- Visible ring round the lid of a floor-cleaning robot; it also forms the rear shoulder of the body. 50,000 a year, indoors.
- Datum: body axis, heights from the floor, nose toward −y.
- Lid: radius 107.5, top at 82. As it opens, its corners swing through x ±70 to ±80, y −79 to −72.
- Deck below: flat at 72, with six 3 mm holes at radius 127, every 60° from +x; 5.8 mm of each 2.6 screw stands above it.
- Rear skirt: shoulder at height 67, radius 162.7 to 164.6.
- The front half of the edge is a bumper. Its ends lie at y −13.5 on radius 145.5 and slant back at 29°. Its rim starts at radius 145.5, underside at 77.8, and moves 4 back and 2.5 aside. A 21.4 mm turret on it, centred at (0, −154), must be stopped after those 4 mm. Low down, the chassis stops the bumper's frame after the same 4 mm and shares the knock.
- A signal lead rises through the deck near (6, −151).
- Knock: 2.5 kg at 0.3 m/s.

The ring has to look like one surface with the bumper while the bumper moves. I mould it in ABS and paint it. The inner wall stands on the deck at radius 108, 0.5 clear of the lid, and the top rises in a step to 81. Six bosses under the ring take the screws from below, so no screw shows.

At the front, a flange at height 74 to 76 reaches under the bumper's rim with 1.8 of air, and closes the view into the gap. At the rear, the cover runs on over the shoulder down to the skirt at 67. The rear part's ends slant at 29°.

A shallow notch in the ring's front edge stops the turret at the end of its travel, with room for 2.5 each way. By itself it would leave only 0.9 of the 2.1 mm wall where the turret strikes, so the wall behind the notch grows 1.2 inward over a width of 20, which makes it 2.1 there too. Two pockets clear the lid's corners, and an opening in the flange passes the lead. The pockets cut right through the inner wall and the step, and with nothing round them each would show a three-cornered hole of about 7 by 7 mm into the ring beside the shut lid. So each has a 1.6 mm wall round its two outer sides, from the deck up to the step. It runs down to 72, where the deck is its floor; ending 0.5 higher, it would leave a sliver of the inner wall's foot. Inside corners of ring and shoulder are rounded; the ledge under the rear rim, the flange at the front, the pockets' walls and the two ends of the thicker wall behind the notch still have sharp roots, which a drop test must judge.

The part in CadQuery (millimetres):

```python
"""Top cover."""

from math import cos, radians, sin, tan
import cadquery as cq


def polar(r, angle, centre=(0, 0)):
    return centre[0] + r * cos(radians(angle)), centre[1] + r * sin(radians(angle))


WALL = 2
THIN = 1.6
DRAFT = 0.6
SHUT_OFF = 4
BOSS_D = 5.6
PILOT = 2.1
BODY_R, TOP_Z, SEAM_Z = 165, 82, 67
RING_Z, STEP_Z, FLANGE_Z, STEP_R, RING_R, RIM_R = 81, 79.5, 74, 114, 140, 145.5
RIM = [(RIM_R, 80.5), (152, 80.5), (153, 79), (160.5, 77.5), (BODY_R - 0.1, 70), (BODY_R, SEAM_Z), (163, SEAM_Z), (162.9, 69.4), (159.3, 75.7), (151.8, 77.2), (151.4, 77.8), (RIM_R, 77.8)]
SPLIT_Y = -4.5
SPLIT_ANGLE = 29
DECK_Z = 72
COVER_SCREWS = [polar(127, a) for a in range(0, 360, 60)]
COVER_UNDER = 77
LID_R = 107.5
LID_GAP = 0.5
CHORD_Y = -79.3
HINGE_Y = -74.3
BUMP_TRAVEL = 4
BUMP_SWAY = 2.5
RECEIVER = (0, -154)
RECEIVER_D = 22
ORIGIN = [(0, 0)]


def symmetric(points):
    """An outline from its half at +x."""
    return [*points, *[(-x, y) for x, y in reversed(points)]]


def behind(y):
    """All that lies behind a cut across the body whose ends slant back."""
    return symmetric([(RIM_R, y), (200, y + (200 - RIM_R) * tan(radians(SPLIT_ANGLE))), (200, 200)])


def flared(x0, x1, y0, y1, z0, z1):
    """A block that has its drawn size at z0 and widens by the draft toward z1."""
    grow = 2 * (z1 - z0) * tan(radians(DRAFT))
    return (
        cq.Workplane("XY", origin=((x0 + x1) / 2, (y0 + y1) / 2, z1))
        .rect(x1 - x0 + grow, y1 - y0 + grow)
        .extrude(z0 - z1, taper=DRAFT)
    )


def cones(d, z0, z1, lean, places=ORIGIN):
    """Round pins of size d at z0 that narrow by lean toward z1."""
    height = z1 - z0
    cone = cq.Solid.makeCone(d / 2, d / 2 - height * tan(radians(lean)), height, cq.Vector(0, 0, z0))
    return cq.Workplane("XY").pushPoints(places).eachpoint(lambda loc: cone.moved(loc))


def turned(profile):
    """Revolves (r, z) points about the upright axis."""
    return cq.Workplane("YZ").polyline(profile).close().revolve(360, (0, 0, 0), (0, 1, 0))


def at_height(edge, z):
    return abs(edge.Center().z - z) < 0.01


inner = LID_R + LID_GAP

rim = (
    turned([(RING_R - 1, 79), (RIM_R - 0.3, 79), *RIM[:-3], (151.8, COVER_UNDER), (RING_R - 1, COVER_UNDER)])
    .edges("%CIRCLE")
    .filter(lambda e: at_height(e, RIM[8][1]))
    .fillet(WALL)  # under the shoulder
    .intersect(
        cq.Workplane("XY", origin=(0, 0, SEAM_Z - 1))
        .polyline(behind(SPLIT_Y))
        .close()
        .extrude(TOP_Z - SEAM_Z + 1, taper=DRAFT)
    )
)

# thickens the wall behind the turret's notch
backing = turned(
    [(RING_R - 1, FLANGE_Z), (RING_R - 1, RING_Z - 2.5), (RING_R - 4.3, RING_Z - 2.5), (RING_R - 3, RING_Z - 3.8), (RING_R - 2.8, FLANGE_Z)]
).intersect(flared(-10, 10, -RING_R, 5 - RING_R, FLANGE_Z - 1, RING_Z))

body = (
    turned([(inner, DECK_Z), (inner + 0.1, STEP_Z), (STEP_R, STEP_Z), (STEP_R + 0.3, RING_Z), (RING_R, RING_Z), (RING_R + 0.3, 79), (RING_R + 0.4, 76), (149, 76), (149, FLANGE_Z), (RING_R - 1.6, FLANGE_Z), (RING_R - 1.8, RING_Z - 2.8), (STEP_R + 2, RING_Z - 2.8), (STEP_R + 1.6, STEP_Z - 2.6), (inner + 2, STEP_Z - 2.6), (inner + 1.65, DECK_Z)])
    .edges("%CIRCLE")
    .filter(lambda e: at_height(e, RING_Z - 2.8) or (at_height(e, STEP_Z - 2.6) and e.radius() < STEP_R))
    .fillet(WALL / 2)
)

# the flange ends where the rim begins
depth = COVER_UNDER - FLANGE_Z + 1
spread = depth * tan(radians(SHUT_OFF))
flange_cut = (
    cq.Workplane("XY", origin=(0, 0, FLANGE_Z - 1))
    .polyline(behind(SPLIT_Y))
    .close()
    .offset2D(spread, "intersection")
    .extrude(depth, taper=SHUT_OFF)
    .cut(cones(2 * (RING_R + 0.3 - spread), FLANGE_Z - 1, COVER_UNDER, -SHUT_OFF))
)
body = body.cut(flange_cut).union(rim).union(backing)

# the receiver's turret comes to rest here
turret = (
    cq.Workplane("XY", origin=(RECEIVER[0], RECEIVER[1] + BUMP_TRAVEL - 0.7, 76))
    .slot2D(RECEIVER_D + 1 + 2 * BUMP_SWAY, RECEIVER_D + 1)
    .extrude(TOP_Z - 76, taper=-DRAFT)
)
notch = cq.Workplane("XY", origin=(2, -149, 75)).box(14, 14, 4).edges("|Z").fillet(3)
body = body.cut(turret).cut(notch)

# leaves a wall round each pocket
pocket_walls = (
    flared(70, 80.5 + THIN, CHORD_Y - THIN, HINGE_Y + 2.5, DECK_Z, STEP_Z - 1)
    .cut(cones(2 * inner + 1, DECK_Z, STEP_Z - 1, DRAFT))
    .mirror("YZ", union=True)
)
# the lid's corners swing here
pockets = flared(70, 80.5, CHORD_Y, HINGE_Y + 2.5, DECK_Z - 0.5, TOP_Z).mirror("YZ", union=True)
body = body.union(pocket_walls).cut(pockets)

result = (
    body.union(cones(BOSS_D, DECK_Z, RING_Z - 2, -DRAFT, COVER_SCREWS))
    .edges("%CIRCLE")
    .filter(lambda e: at_height(e, RING_Z - 2.8) and e.radius() < BOSS_D)
    .fillet(WALL / 4)
    .cut(cones(PILOT, DECK_Z, RING_Z - 1.8, 0.55, COVER_SCREWS))
)
```
